The control panel of a laboratory furnace sits back from the sloping sheet front of its base. This part lines the window between the two, so that nobody can reach past the panel to live wiring.

- Window: 468 × 113 mm, corner radius 10 mm. The panel's face lies 10 mm behind the sheet's inner face.
- The panel, 466.4 × 111.4 mm, is taken out forward through the window, which must stay clear.
- At the right end an 80 mm wide tongue on the panel bears forward against this part's rear edge. It reaches 6 mm beyond the window's edge. To free it, the panel's left end swings out by 5°, and the panel then slides 9 mm to the left.
- Two keepers, 4 mm thick, are carried on the outside of the right end, 28 mm above and below the middle. They pass on a push on the panel of up to 30 N.
- Behind the sheet, 12 mm is free all round the window.
- 60 a year, without special tooling.

What is asked for is a collar 10 mm deep round a large window. Drawing it out of the front sheet would need a press tool, which 60 a year do not pay for. A strip of 2 × 10 mm flat bar in S235, bent at four corners, gives the same collar. It is bent the easy way, across its 2 mm thickness.

The bar's width is the distance from sheet to panel, so its rear edge lies in the plane of the panel's face. There it closes the way round the panel and gives the tongue a 2 mm wide stop.

Its inside is 468 × 113 mm with 10 mm corners, flush with the window. The panel keeps its 0.8 mm above and below on the way out. Its tongue, once the panel has slid to the left, passes the right end with about 1 mm.

The ends meet at the top with a 1 mm gap. Without it, a bar bent slightly long could not close to the window's size. The rim is welded behind the front and powder-coated with the base.

CAD program (build123d, mm):

```python
"""Window rim. Flat bar bent round the window; its ends meet at the top."""

from build123d import *

WINDOW_W = 468
WINDOW_H = 113
WINDOW_R = 10
RIM_T, RIM_H = 2, 10
RIM_GAP = 1
CUT = Mode.SUBTRACT

with BuildPart() as rim:
    with BuildSketch():
        RectangleRounded(WINDOW_W + 2 * RIM_T, WINDOW_H + 2 * RIM_T, WINDOW_R + RIM_T)
        RectangleRounded(WINDOW_W, WINDOW_H, WINDOW_R, mode=CUT)
        with Locations((0, WINDOW_H / 2)):
            Rectangle(RIM_GAP, 4 * RIM_T, mode=CUT)
    extrude(amount=RIM_H)

result = rim.part
```
